A 1.5 kg gearmotor drives the rear wheel of a riderless bicycle by chain, and this piece holds it above a flat tray, lets it move about 5 mm either way to tension the chain, and keeps fingers out of the sprocket from above. From the motor's axis and mounting face, the tray is 76.5 mm below, with two M6 bolt positions 13 mm outboard and 26 mm fore and aft; the motor has a 32 mm pilot and four M5 threads on a 45 mm circle, set at 45°. Its 11-tooth sprocket, 22.5 mm in pitch radius, lies 12 to 15 mm inboard, the frame begins 24 mm inboard, but for its 2 mm thick foot on the tray, which ends 4 mm inboard, and the upper chain run pulls rearward with 216 N at peak; we need one a year for indoor use.

Support, adjustment and guard fit one folded strip: a foot under the motor, an upright, and a flange turned the other way over the chain. I cut it from 3 mm 5052 sheet, which takes both folds at a 4 mm inside radius.

The piece is 80 mm long. Chain pull acts 76.5 + 22.5 = 99 mm above the tray: 21.4 N m, or 7 MPa in the upright's plane. The foot works harder. The bolts, 52 mm apart, see about 410 N, and 13 mm of lever on half the foot's length gives roughly 90 MPa, which 5052-H32 carries.

The foot's slots are 6.6 mm wide and allow ±5 mm. The upright has a 32.3 mm pilot hole and four 5.5 mm holes. Its inboard face stands 1 mm outboard of the frame's foot on the tray, and the fold's 7 mm outside radius widens that gap to 2.4 mm.

The top flange reaches 21 mm inboard of the motor's face. That covers the chain's whole width and stays 3 mm off the frame. Its underside is 37 mm above the axis, about 10 mm over the chain at the sprocket.

The part in CadQuery (millimetres):

```python
"""Motor mount. X points outboard, Y forward and Z up; the origin is on the tray, 76.5 below the motor's axis and 3 inboard of its mounting face."""

import cadquery as cq

SIDES = (-1, 1)
CLEAR = {2: 2.4, 3: 3.4, 4: 4.5, 5: 5.5, 6: 6.6, 8: 9, 10: 10.5}
BEND_R = {1.5: 1.5, 2: 2, 2.5: 2.5, 3: 4}  # inside radius for each sheet thickness
TYRE_R = 203
MOTOR_Y = 382
MOTOR_X = 59
MOTOR_BOLT_R = 22.5
MOUNT_T = 3
MOUNT_HALF = 40
MOUNT_FOOT = 30
GUARD_W = 21
GUARD_ABOVE = 40
MOUNT_BOLTS = [(72, MOTOR_Y + end * 26) for end in SIDES]
BAR_Z = 108
BAR_SIZE = 32
TRAY_T = 2.5

TRAY_Z = BAR_Z + BAR_SIZE / 2 + TRAY_T


def bend(x, z):
    """Selects the edge along Y through x, z."""
    return cq.selectors.NearestToPointSelector((x, 0, z))


# Its slots set the chain's tension, and its top flange covers the nip of chain and drive sprocket
height = TYRE_R - TRAY_Z
top = height + GUARD_ABOVE
part = (
    cq.Workplane("XZ")
    .polyline(
        [
            (0, 0),
            (MOUNT_FOOT, 0),
            (MOUNT_FOOT, MOUNT_T),
            (MOUNT_T, MOUNT_T),
            (MOUNT_T, top),
            (MOUNT_T - GUARD_W, top),
            (MOUNT_T - GUARD_W, top - MOUNT_T),
            (0, top - MOUNT_T),
        ]
    )
    .close()
    .extrude(MOUNT_HALF, both=True)
)
part = part.edges(bend(MOUNT_T, MOUNT_T) + bend(0, top - MOUNT_T)).fillet(BEND_R[MOUNT_T])
part = part.edges(bend(0, 0) + bend(MOUNT_T, top)).fillet(BEND_R[MOUNT_T] + MOUNT_T)

motor_holes = (
    cq.Workplane("YZ", origin=(0, 0, height))
    .circle(32.3 / 2)
    .polarArray(MOTOR_BOLT_R, 45, 360, 4)
    .circle(CLEAR[5] / 2)
    .extrude(MOUNT_T)
)
slots = (
    cq.Workplane("XY")
    .pushPoints([(x - MOTOR_X + MOUNT_T, y - MOTOR_Y) for x, y in MOUNT_BOLTS])
    .slot2D(10 + CLEAR[6], CLEAR[6], 90)
    .extrude(MOUNT_T)
)

result = part.cut(motor_holes).cut(slots)
```
